- Carries a furnace power unit's control gear, wired at the bench and then slid into the cabinet. Origin: its middle, on the frame's face; x to the front, y up, z off the frame.
- Frame: two tubes, tapped M6 at x = ±180, y = ±330. A post flush with them begins at x = 237.
- Gear, about 5 kg: three 320 mm rails at y = 190, -20 and -210, each with M4 screws at x = ±150; four 320 mm ducts above, between and below them; 40 mm wide trunking, 640 mm long, up both sides.
- Two looms from a door are tied at x = 233, y = 25 and 245, against seats at z = 38. They flex whenever it opens.
- Leads from above are tied at y = 354: one at x = -178, z = 74, one at x = -70, z = 54.
- It must be earthed through its fixings.
- 60 a year.

I make plate and loom supports in one piece, so a loom tied at the bench stays put while the plate goes in. It is 4 mm S235, laser cut, folded and zinc plated.

The width of 400 mm is a 320 mm rail plus two 40 mm trunkings. The height of 690 mm takes the frame screws beyond the trunking's ends, where their heads clear it by 3 mm. Serrated heads bite into the bare zinc and earth the plate.

The rail screws are tapped into the plate, so no nuts have to be held behind it: 4 mm gives M4 more than five turns.

Four tabs hold the looms, with 4 x 8 mm slots for ties. The two at the front step up to z = 38, because they reach over the post, and pass it with 14 mm to spare. On these two and the second top tab the edges that a loom crosses are folded away, so it bears on a bend and not on a cut edge.

The model, in build123d:

```python
"""Gear plate."""

from build123d import *

GEAR_TIE_Z = (1070, 1730)
TIE_HOLE_Y = (110, 470)
PLATE_T = 4
GEAR_PLATE, GEAR_AT = (400, 690), (290, 1400)  # size; its middle in the cabinet, y back from the front and z up from the floor, as in all names that end in _Y or _Z
RAIL_SCREWS = [(-150, 0), (150, 0)]
GEAR_RAILS = (190, -20, -210)
TOP_TIER_H = 50
TIE_SLOT = (4, 8)
TIE_SPAN = 16
TIE_TAB_W = 30
TIE_TAB_END = 18
SIGNAL_LOOP_Z = 1425
MAINS_LOOP_Z = 1645
LOOP_H = 44
TOP_TABS = (-178, -70)
TOP_TAB_H = 70
GEAR_TAB_OUT = [size / 2 + 2 * PLATE_T + 1 for size in GEAR_PLATE]
LOOP_U, LOOP_SEAT_H = GEAR_TAB_OUT[0] + 24, LOOP_H - 10
CUT, THROUGH, ORIGIN = Mode.SUBTRACT, 4000, [(0, 0)]


def shifted(spots, by):
    return [(x + by[0], y + by[1]) for x, y in spots]


def ends(span):
    return span if isinstance(span, tuple) else (-span / 2, span / 2)


def slab(size, span, at=ORIGIN, r=0, plane=Plane.XY, mode=Mode.ADD):
    """Extrudes a rectangle, with corners of radius r, at each spot."""
    low, high = ends(span)
    with BuildSketch(plane.offset(low)) as sketch:
        with Locations(*at):
            RectangleRounded(size[0], size[1], r) if r else Rectangle(size[0], size[1])
    extrude(sketch.sketch, high - low, dir=plane.z_dir, mode=mode)


def disc(d, span, at=ORIGIN, plane=Plane.XY, mode=Mode.ADD):
    low, high = ends(span)
    with BuildSketch(plane.offset(low)) as sketch:
        with Locations(*at):
            Circle(d / 2)
    extrude(sketch.sketch, high - low, dir=plane.z_dir, mode=mode)


def holes(d, at=ORIGIN, span=THROUGH, plane=Plane.XY):
    disc(d, span, at, plane, CUT)


def cutout(size, at=ORIGIN, r=0, span=THROUGH, plane=Plane.XY):
    slab(size, span, at, r, plane, CUT)


def contour(points, plane):
    """A closed outline through (u, v) or (u, v, corner radius)."""
    with BuildSketch(plane) as sketch:
        with BuildLine():
            Polyline(*[p[:2] for p in points], close=True)
        make_face()
        for u, v, r in [p for p in points if len(p) == 3]:
            fillet(sketch.vertices().sort_by_distance((u, v, 0))[0], r)
    return sketch.sketch


def prism(points, span, plane=Plane.XY, mode=Mode.ADD):
    low, high = ends(span)
    extrude(contour(points, plane.offset(low)), high - low, dir=plane.z_dir, mode=mode)


def folded(path, t, r, span, plane=Plane.XY):
    """Sheet of thickness t along a middle line with square bends of inside radius r."""
    ways = [(Vector(*b) - Vector(*a)).normalized() for a, b in zip(path, path[1:])]
    left, right = [], []
    for (u, v), before, after in zip(path, ways[:1] + ways, ways + ways[-1:]):
        turn = round(before.cross(after).Z)
        across = (before + after if turn else before) * (t / 2)
        for side, edge in ((1, left), (-1, right)):
            edge.append((u - side * across.Y, v + side * across.X) + ((r if turn == side else r + t,) if turn else ()))
    prism(left + right[::-1], span, plane)


def tie_pairs(upright=(), level=()):
    """The spots on both sides of each upright and each level bundle."""
    return [spot for s in (-1, 1) for spot in shifted(upright, (s * TIE_SPAN / 2, 0)) + shifted(level, (0, s * TIE_SPAN / 2))]


def tie_saddle(seat, t):
    """A tab's end, slotted for a tie. The bundle lies on the seat along its x, and both edges that it crosses are folded away from it."""
    half, wing = TIE_TAB_W / 2 + 2 * t, 6 * t
    folded([(-half, -wing), (-half, -t / 2), (half, -t / 2), (half, -wing)], t, t, 2 * TIE_TAB_END, Plane(seat.origin, seat.x_dir, -seat.y_dir))
    cutout(TIE_SLOT[::-1], tie_pairs(level=ORIGIN), 1, (-t, 0), seat)


mid, seat = PLATE_T / 2, PLATE_T / 2 + LOOP_SEAT_H
side, top = (out - mid for out in GEAR_TAB_OUT)
with BuildPart() as piece:
    slab(GEAR_PLATE, (0, PLATE_T), r=5)
    for v in (SIGNAL_LOOP_Z - GEAR_AT[1], MAINS_LOOP_Z - GEAR_AT[1]):
        folded([(GEAR_PLATE[0] / 2, mid), (side, mid), (side, seat), (LOOP_U + TIE_TAB_END, seat)], PLATE_T, PLATE_T, TIE_TAB_W, Plane.XZ.offset(-v))
        tie_saddle(Plane((LOOP_U, v, seat + mid), (0, 1, 0), (0, 0, 1)), PLATE_T)
    for u, high in zip(TOP_TABS, (TOP_TAB_H, PLATE_T + TOP_TIER_H)):
        folded([(GEAR_PLATE[1] / 2, mid), (top, mid), (top, high + TIE_TAB_END)], PLATE_T, PLATE_T, TIE_TAB_W, Plane.YZ.offset(u))
    cutout(TIE_SLOT, tie_pairs([(TOP_TABS[0], PLATE_T + TOP_TAB_H)]), 1, plane=Plane.XZ)
    tie_saddle(Plane((TOP_TABS[1], top + mid, PLATE_T + TOP_TIER_H), (1, 0, 0), (0, 1, 0)), PLATE_T)
    holes(7, [(GEAR_AT[0] - y, z - GEAR_AT[1]) for y in TIE_HOLE_Y for z in GEAR_TIE_Z])
    holes(4, [s for y in GEAR_RAILS for s in shifted(RAIL_SCREWS, (0, y))])  # M4

result = piece.part
```
